- The potato lies in this tray while a pusher drives it into a blade grid. It must slide out forward for washing.
- Datum: cutting axis; lengths run back from the grid's rear face.
- The grid's window is 85.6 square, standing on a corner; the tray should lead into its two lower sides without a step.
- The pusher is 82 square, on its corner.
- Front support, 1 to 12: V-shaped seat, 43.6 from the axis, sides 66 long.
- Rear support, 234 to 249: the same V with a corner radius of 6. On each flank a stop 4 high begins 49 from the V's corner.
- Potatoes up to 70 thick and 140 long; the cutting force doesn't pass through the tray.
- Food contact, water, salt. 20,000 a year.

Only the potato's weight rests here, so 0.8 mm sheet is enough, and it exactly fills the step between the window's sides at 42.8 and the seats at 43.6. Stainless 304 takes the food and the washing.

The tray is one blank with one right-angle bend. The bend's outer radius is 6.8, larger than the 6 in the rear seat, so the flanks bear and not the corner. The pusher passes 1.8 clear of the inside.

The legs are 60 wide. A 70 mm potato touches them 35 from the corner, well inside the edge.

The tray is 249 long, from the grid to the back of the rear support. Over the last 16.5 the legs narrow to 47 and pass the stops by 2. The shoulders left there meet the stops, with 1.5 of play against the grid. Corners are rounded to 3 for the hands.

CAD program (OpenSCAD, mm):

```openscad
/* Tray. The outer corner of the V lies on the z axis, the tongue's end on z = 0.
   It slides out at the front once the cutting plate is off. */

$fn = 96;
eps = 0.1;

SLEEVE_L = 50;
STROKE = 170;
ROD_L = SLEEVE_L + STROKE;
WEB = 5.5;  // half thickness as cast
BACK_WEB = 7.5;  // the back stand bears the lever's pull
BOSS_H = 1;
SEAT = WEB + BOSS_H;
BACK_SEAT = BACK_WEB + BOSS_H;
TRAY_T = 0.8;
TRAY_LEG = 60;
TRAY_BEND = 6;
TRAY_CORNER = 3;
TRAY_PLAY = 1.5;
TONGUE_LEG = 47;
TONGUE_L = 2 * BACK_WEB + TRAY_PLAY;  // the tray's narrow end lies right across the back stand
ROD_Y = 2 * SEAT;
BACK_Y = ROD_Y + ROD_L + BACK_SEAT;
TRAY_L = BACK_Y + BACK_WEB;

bend_end = TRAY_BEND + TRAY_T;

// quarter circle about the centre of the bend
function bend(r, from, to) = [
    for (i = [0 : $fn / 4])
        let (a = from + (to - from) * i / ($fn / 4))
        [bend_end + r * cos(a), bend_end + r * sin(a)]
];

// the bent sheet, with legs a little too long
module section() {
    leg = TRAY_LEG + eps;
    polygon(concat(
        [[leg, 0], [leg, TRAY_T]],
        bend(TRAY_BEND, 270, 180),
        [[TRAY_T, leg], [0, leg]],
        bend(bend_end, 180, 270)
    ));
}

// side view of a leg with its tongue and round corners; it runs on past the bend
module outline() {
    past = -2 * TRAY_CORNER;
    offset(r = -TRAY_CORNER) offset(delta = TRAY_CORNER)
        offset(r = TRAY_CORNER) offset(delta = -TRAY_CORNER)
            polygon([
                [past, 0],
                [TONGUE_LEG, 0],
                [TONGUE_LEG, TONGUE_L],
                [TRAY_LEG, TONGUE_L],
                [TRAY_LEG, TRAY_L],
                [past, TRAY_L]
            ]);
}

module leg_trim() {
    translate([0, TRAY_LEG + 2 * eps, 0])
        rotate([90, 0, 0])
            linear_extrude(TRAY_LEG + 4 * eps)
                outline();
}

intersection() {
    translate([0, 0, -eps])
        linear_extrude(TRAY_L + 2 * eps)
            section();
    leg_trim();
    mirror([1, -1, 0]) leg_trim();
}
```
